A small robot's track runs on twin-rim wheels made in two halves. This half faces the robot. Datum: the track's middle plane, inboard negative.

- Inboard bearing: 9 mm outside, from −25.9 to −21.9 mm. A 6 mm spacer on the axle fixes its place, so it must not stop on the wheel first.
- Other half: a socket of 12.5 mm bore, from −0.4 to a floor at +6.6 mm, for a permanent joint.
- Track: its barrels' inner faces lie 23.8 mm from the axle. Its horns fill ±6.5 mm and reach in to 16.3 mm.
- The side plate's face is at −30.5 mm, with screw heads up to 2.4 mm high.

The wheel takes 30 N at worst, plus knocks. A cable or sill under the inboard part of the track puts all of it on this rim, so reckon on the full 30 N here. Indoor dust. We use 8,000 a year.

The horns need a clear channel, so the rim starts at −7 mm, 0.5 mm beside them. It is 8 mm wide and 47.2 mm across, just inside the barrels. The bearing sits far inboard of the rim, which gives the half a long 12.4 mm hub. On its other side the hub becomes a spigot that fills the socket for 7 mm.

It is moulded in ABS, because solvent cement bonds it to the other half. Web and rim are 1.5 mm thick, with six 1.1 mm ribs and six 10 mm holes.

A plain press fit would stretch the thin hub. The seat is therefore 9.1 mm, and six small ribs with crests at 8.92 mm grip the bearing. Its shoulder lies 0.3 mm beyond the bearing's place, so the spacer does the stopping. The spigot is hollow, about 9 mm inside, and clears the spacer.

The model, in FreeCAD:

```python
"""Inner wheel half. The narrow rim, on a long hub whose spigot goes into the outer half.

z = 0 is the rim's face toward the horns, 7 mm inboard of the track's middle plane, and +z points inboard.
The constants named X count outward from the robot's middle.
OUTER_SEAT_Z and SOCKET_FLOOR count outward from the other half's rim face, 7 mm outboard of the track's middle plane.
"""

import FreeCAD as App
import Part
from FreeCAD import Vector
from math import radians, tan

SHEET = 2  # deck and side plates
TOOTH_ROWS = (13.5, 33.5)
DRAFT = 1
TRACK_X = 86.5  # inner edge of a track
TRACK_MIDDLE = TRACK_X + sum(TOOTH_ROWS) / 2
PLATE_X = 77.5  # inner face
PLATE_OUT = PLATE_X + SHEET
LIGHTENING_R = 15
LIGHTENING_D = 10
WHEEL_D = 47.2
WHEEL_GAP = 14
INNER_RIM_W = 8
WALL = 1.5
RIB_T = 1.1
RIBS = 6
BEARING_D = 9
BEARING_W = 4
SHOULDER_BORE = 7.6
SEAT_PLAY, CRUSH_RIBS, CRUSH_RIB_D, CRUSH = 0.1, 6, 1, 0.08  # on the diameter: a seat clears its ring, and only the crests of its ribs grip
BEARING_LEAD, HUB_D = 0.5, BEARING_D + 2 * WALL + 0.4
SPACER_L = 30
SHOULDER_GAP = 0.3  # the outboard bearing stops on its shoulder, the inboard one on the spacer, so far short of its own
FLANGE_NUT_M4 = (4, 7, 4.6)
BEARING_XS = (PLATE_OUT + FLANGE_NUT_M4[2], PLATE_OUT + FLANGE_NUT_M4[2] + BEARING_W + SPACER_L)  # inner faces of a wheel's bearings


def lean(height):
    """What a moulded wall of that height moves by its draft."""
    return height * tan(radians(0.8 * DRAFT))


def ring(shape, count, start=0):
    """Copies of a shape, evenly spaced round the z axis."""
    return [shape.rotated(Vector(0, 0, 0), Vector(0, 0, 1), start + i * 360 / count) for i in range(count)]


def rib_outline(x_min, x_max, width, z):
    """Rectangle across the x axis, at height z."""
    y = width / 2
    return Part.makePolygon([Vector(x_min, -y, z), Vector(x_max, -y, z), Vector(x_max, y, z), Vector(x_min, y, z), Vector(x_min, -y, z)])


def wheel_half(rim_w, seat_z, hub):
    """Rim, pierced web and ribs round a hub, whose half section runs from the top of the web round to its underside. seat_z: the floor of its bearing's seat."""
    rim, inside = WHEEL_D / 2, WHEEL_D / 2 - WALL
    rib_h = min(rim_w - 1, max(z for _, z in hub) - 1) - WALL

    section = [*hub, (rim, 0), (rim - lean(rim_w), rim_w), (inside + lean(rim_w), rim_w), (inside, WALL)]
    points = [Vector(x, 0, z) for x, z in section]
    half = Part.Face(Part.makePolygon(points + points[:1])).revolve(Vector(0, 0, 0), Vector(0, 0, 1), 360)
    corners = ((rim - lean(rim_w), rim_w), (inside, WALL), hub[0])
    edges = [e for e in half.Edges if isinstance(e.Curve, Part.Circle)
             and any(abs(e.Curve.Radius - r) < 1e-4 and abs(e.Curve.Center.z - z) < 1e-4 for r, z in corners)]
    half = half.makeFillet(WALL / 3, edges)

    x_min, x_max = HUB_D / 2 - WALL / 2, inside + WALL / 2
    inset = (rib_h + 0.5) * tan(radians(DRAFT))
    rib = Part.makeLoft([
        rib_outline(x_min, x_max, RIB_T, WALL - 0.5),
        rib_outline(x_min + inset, x_max - inset, RIB_T - 2 * inset, WALL + rib_h)], True, True)
    half = half.fuse(ring(rib, RIBS)).removeSplitter()

    hole = Part.makeCone(LIGHTENING_D / 2, LIGHTENING_D / 2 + lean(WALL), WALL, Vector(LIGHTENING_R, 0, 0))
    half = half.cut(ring(hole, RIBS, 180 / RIBS))

    # the seat is relieved between its crush ribs, so that the hub isn't stretched
    relief = Part.makeCylinder((BEARING_D + SEAT_PLAY) / 2, 2 * BEARING_W, Vector(0, 0, seat_z))
    crush_rib = Part.makeCylinder(CRUSH_RIB_D / 2, 2 * BEARING_W, Vector((BEARING_D - CRUSH + CRUSH_RIB_D) / 2, 0, seat_z))
    relief = relief.cut(ring(crush_rib, CRUSH_RIBS, 180 / CRUSH_RIBS))
    return half.cut(relief).removeSplitter()


def bearing_seat(floor, mouth):
    """Half section from the hub's end down the lead-in, past the seat's crush ribs and through its shoulder."""
    seat = BEARING_D / 2 - CRUSH
    return [(HUB_D / 2, mouth), (seat + 0.4, mouth), (seat, mouth - BEARING_LEAD), (seat, floor), (SHOULDER_BORE / 2, floor), (SHOULDER_BORE / 2, floor - WALL)]


INNER_WHEEL_X, OUTER_WHEEL_X = TRACK_MIDDLE - WHEEL_GAP / 2, TRACK_MIDDLE + WHEEL_GAP / 2
INNER_SEAT_Z = INNER_WHEEL_X - BEARING_XS[0] - BEARING_W - SHOULDER_GAP
OUTER_SEAT_Z = BEARING_XS[1] - OUTER_WHEEL_X
SOCKET_FLOOR = OUTER_SEAT_Z - WALL
SPIGOT_L = WHEEL_GAP + SOCKET_FLOOR

mouth, hub = INNER_SEAT_Z + SHOULDER_GAP + BEARING_W, HUB_D / 2
bore = hub - WALL

result = wheel_half(INNER_RIM_W, INNER_SEAT_Z, [
    (hub + lean(mouth), WALL), *bearing_seat(INNER_SEAT_Z, mouth), (bore - lean(INNER_SEAT_Z + SPIGOT_L), INNER_SEAT_Z - WALL), (bore, -SPIGOT_L),
    (hub - 0.4, -SPIGOT_L), (hub, 0.4 - SPIGOT_L), (hub + lean(SPIGOT_L), 0)])
Part.show(result)
```
